The forward-looking ultrasonic range sensor of a robot cart needs a mount on the upright front panel, holding it parallel to that panel and letting a user pull its plug by hand from outside. With the sensor's centre as datum, its board is 45 x 20 mm, with two 2 mm holes at (-20.5, -8) and (20.5, 8) mm; a plug stands 11 mm out of the middle of its back, and the cable runs on through a 26 x 14 mm window in the panel, which has M3 holes 19 mm above and below the centre. Loads are only the pull on the plug and knocks in dry indoor use, and two mounts are needed a year.

At two a year and with hardly any load, a PETG print is the cheapest way to a shape with height in it.

The sensor stands on two posts, one under each end of its board, with 34 mm free between them for finger and thumb. The posts hold the board's back 24 mm off the panel: 11 mm for the plug and 13 mm for pulling it and bending the cable.

A 4 mm sole joins the posts, with a window that matches the panel's. Ears above and below take the two M3 screws, clear of the board. Each post has a 1.5 mm pilot hole, 7 mm deep, for a small tapping screw. The two holes lie diagonally, as on the board.

The sole's flat back goes on the print bed and the posts rise straight from it, so no supports are needed.

The model, in FreeCAD:

```python
"""Sensor bracket.

The origin lies on the panel's face, straight behind the sensor's centre; x runs along the board, y points up and z forward, out of the panel.
"""

import FreeCAD as App
import Part
from FreeCAD import Vector
from math import cos, radians, tan

M3_CLEAR = 3.4
SONAR_HOLES = ((-20.5, -8), (20.5, 8))
SONAR_RISE = 24
SEAT_L, SEAT_W, SEAT_CORNER, FINGER_GAP, SEAT_PILOT, SEAT_PILOT_DEPTH = 48, 23, 3, 34, 1.5, 7
EAR_T, EAR_W, EAR_PITCH, SOLE_MARGIN = 4, 12, 38, 2
SONAR_WINDOW_L, SONAR_WINDOW_W = 26, 14


def sonar_seat(splay):
    """Where the back of a range sensor lies on its bracket."""
    return App.Placement(Vector(SONAR_RISE * tan(radians(splay)), 0, SONAR_RISE), App.Rotation(Vector(0, 1, 0), splay))


def rounded_block(length, width, corner, height, z=0):
    """A block centred on the z axis, with its upright edges rounded."""
    block = Part.makeBox(length, width, height, Vector(-length / 2, -width / 2, z))
    upright = [e for e in block.Edges if e.BoundBox.ZLength > height / 2]
    return block.makeFillet(corner, upright)


def slot_block(pitch, width, height):
    """A slot-shaped block along x, with the centres of its ends a pitch apart."""
    x, r = pitch / 2, width / 2
    outline = Part.Wire([
        Part.LineSegment(Vector(-x, -r, 0), Vector(x, -r, 0)).toShape(),
        Part.Arc(Vector(x, -r, 0), Vector(x + r, 0, 0), Vector(x, r, 0)).toShape(),
        Part.LineSegment(Vector(x, r, 0), Vector(-x, r, 0)).toShape(),
        Part.Arc(Vector(-x, r, 0), Vector(-x - r, 0, 0), Vector(-x, -r, 0)).toShape(),
    ])
    return Part.Face(outline).extrude(Vector(0, 0, height))


splay = 0

seat = sonar_seat(splay)

# Fingers, from the seat down to the panel
fingers = rounded_block(SEAT_L, SEAT_W, SEAT_CORNER, 2 * SONAR_RISE, -2 * SONAR_RISE)
fingers = fingers.cut(Part.makeBox(FINGER_GAP, 2 * SEAT_W, 4 * SONAR_RISE, Vector(-FINGER_GAP / 2, -SEAT_W, -3 * SONAR_RISE)))
fingers = fingers.transformed(seat.toMatrix())
fingers = fingers.common(Part.makeBox(4 * SEAT_L, 4 * SEAT_W, 2 * SONAR_RISE, Vector(-2 * SEAT_L, -2 * SEAT_W, 0)))

# Sole with its ears, window and screw holes
sole = rounded_block(SEAT_L / cos(radians(splay)) + 2 * SOLE_MARGIN, SEAT_W + 2 * SOLE_MARGIN, SEAT_CORNER, EAR_T)
ears = slot_block(EAR_PITCH, EAR_W, EAR_T).rotated(Vector(0, 0, 0), Vector(0, 0, 1), 90)
sole = sole.fuse(ears).removeSplitter()
sole = sole.cut(slot_block(SONAR_WINDOW_L - SONAR_WINDOW_W, SONAR_WINDOW_W, EAR_T))
for y in (-EAR_PITCH / 2, EAR_PITCH / 2):
    sole = sole.cut(Part.makeCylinder(M3_CLEAR / 2, EAR_T, Vector(0, y, 0)))

bracket = sole.fuse(fingers).removeSplitter()

# Pilot holes for the sensor's screws
for x, y in SONAR_HOLES:
    pilot = Part.makeCylinder(SEAT_PILOT / 2, SEAT_PILOT_DEPTH, Vector(x, y, -SEAT_PILOT_DEPTH))
    bracket = bracket.cut(pilot.transformed(seat.toMatrix()))

result = bracket
Part.show(result)
```
